A beam's end needs a plate that closes it and carries a servo folded back above the beam, driving the ball screw by belt. From the screw's axis and the beam's end face: the face reaches 60 mm up and down, 34 forward and 42 back, with M5 threads 24 up and down, 36 back, and M4 threads 56 up and down, 29.5 forward. A bearing retainer, 51.95 in diameter, stands 5.7 proud. The 350 mm belt, 5 mm pitch, joins two 24-tooth pulleys and runs 18 to 33 out from the face; it must be tensioned, and boxed in. The servo, 1.9 kg, has a 60 mm flange 8 thick, a 50 mm pilot and four 5.5 holes on 70. A support lies 57.8 below the axis, from 14 back; its upright stands against the beam's back, 42 back, up to 20 above the axis, and both run on past the beam's end. Belt pull peaks at 300 N, and 700 N of screw thrust can reach the plate. 120 a year.

Pulley pitch and belt length set the servo's centre: (350 − 24 × 5) / 2 = 115 mm above the screw. One plate of 6061-T6, 12 mm thick, spans both axes and keeps them parallel. It is milled, with a 52 mm bore on the retainer as its locating seat.

The servo's pilot and screws sit in slots that allow 2 mm either way, so the belt slides on slack and is then tightened. Two M4 holes above the servo take a jack for that.

The servo's nuts lie close to the belt. On the plate's face they would end at 19.2 mm, past the belt's edge at 18. Recesses 3 mm deep bring them to 16.2.

The lower rear edge is cut back to 57.5 mm, which clears the support's ledge by 0.3 mm. Behind, the plate ends 41.5 mm from the axis, 0.5 mm short of the support's upright. Flush with the beam's back it would have no clearance there, and a plate that sits slightly too far back would hold the beam off the upright. The belt's box passes the same upright, so its designer is asked to keep its rear wall 0.4 mm short of the beam's back; in 1 mm sheet that leaves 0.35 mm to the heads of the M5 screws inside. Four M4 threads carry posts for the belt's box.

Thrust tips the plate about its rear edge. Its two M5 screws then see 700 × 41.5 / 5.5 / 2 = 2,640 N each, which they hold.

CAD program (CadQuery, mm):

```python
"""Y motor plate. Shuts the beam's left end and carries the folded servo in slots, which set the belt's tension.
x points up from the screw's axis, y out from the beam's end face, and z forward; the axis lies at z = -34."""

import math
import cadquery as cq

CLEAR = {4: 4.5, 5: 5.5}
LEAD_IN = 0.5
BEAM_WIDTH, BEAM_HEIGHT = 120, 76
BEAM_PORTS = ((24, 6),)
BEAM_TOP_PORT = 56
MOTOR_PLATE = 12
PLATE_STEP = 2.5
BACK_PLAY = 0.5  # between the rear edge and the support's upright
DECK = -45  # the lower edge's cut begins 5 ahead of it
TOP_PORT_Z = -4.5
AXIS_Z = -34  # ball screw 20 x 10
RETAINER_D = 52
CORNERS = (45, 135, 225, 315)
SERVO_PILOT, SERVO_PCD = 50, 70  # 60 mm servo flange
BELT_CENTRES = 115
BELT_TAKE_UP = 4
PILOT_SLOT = SERVO_PILOT + 0.2
MOTOR_NUT_RECESS, MOTOR_NUT_SUNK = 12, 3  # the servo's nuts lie below the belt's edge
HOUSING_TOP = 164
STANDOFFS = ((-46, -24), (-46, -56), (155, -12), (155, -64))  # they carry the belt cover
JACK_HOLES = ((155, -26), (155, -50))  # M4, for the jack that tensions the belt


def both(x):
    return (-x, x)


def circle_of(pcd, angles, centre):
    return [
        (centre[0] + pcd / 2 * math.cos(math.radians(a)), centre[1] + pcd / 2 * math.sin(math.radians(a)))
        for a in angles
    ]


def patch(xs, zs, radius):
    """A rounded block between two values on x and on z, as thick as the plate."""
    return (
        cq.Workplane("XZ")
        .center(sum(xs) / 2, sum(zs) / 2)
        .rect(abs(xs[1] - xs[0]), abs(zs[1] - zs[0]))
        .extrude(-MOTOR_PLATE)
        .edges("|Y")
        .fillet(radius)
    )


body_ports = [(s * x, z - BEAM_HEIGHT) for x, z in BEAM_PORTS for s in both(1)]
top_ports = [(x, TOP_PORT_Z) for x in both(BEAM_TOP_PORT)]
servo_axis = (BELT_CENTRES, AXIS_Z)
servo_screws = circle_of(SERVO_PCD, CORNERS, servo_axis)

plate = patch((-BEAM_WIDTH / 2, HOUSING_TOP), (BACK_PLAY - BEAM_HEIGHT, 0), 1.5)
plate = plate.cut(
    patch((-BEAM_WIDTH, PLATE_STEP - BEAM_WIDTH / 2), (-BEAM_WIDTH, DECK + 5), 7)  # clears the support's ledge
)

# The servo's slots
plate = (
    plate.copyWorkplane(cq.Workplane("XZ"))
    .pushPoints([servo_axis])
    .slot2D(BELT_TAKE_UP + PILOT_SLOT, PILOT_SLOT)
    .cutBlind(-MOTOR_PLATE)
    .pushPoints(servo_screws)
    .slot2D(BELT_TAKE_UP + CLEAR[5], CLEAR[5])
    .cutBlind(-MOTOR_PLATE)
    .copyWorkplane(cq.Workplane("XZ", origin=(0, MOTOR_PLATE, 0)))
    .pushPoints(servo_screws)
    .slot2D(BELT_TAKE_UP + MOTOR_NUT_RECESS, MOTOR_NUT_RECESS)
    .cutBlind(MOTOR_NUT_SUNK)
)

# H7 bore with a lead-in, then the screw holes, all from the beam's end face
plate = (
    plate.copyWorkplane(cq.Workplane("XZ"))
    .pushPoints([(0, AXIS_Z)])
    .cskHole(RETAINER_D, RETAINER_D + 2 * LEAD_IN, 90)
    .pushPoints(body_ports)
    .hole(CLEAR[5])
    .pushPoints(top_ports)
    .hole(CLEAR[4])
    .pushPoints(STANDOFFS + JACK_HOLES)
    .hole(4)
)

result = plate
```
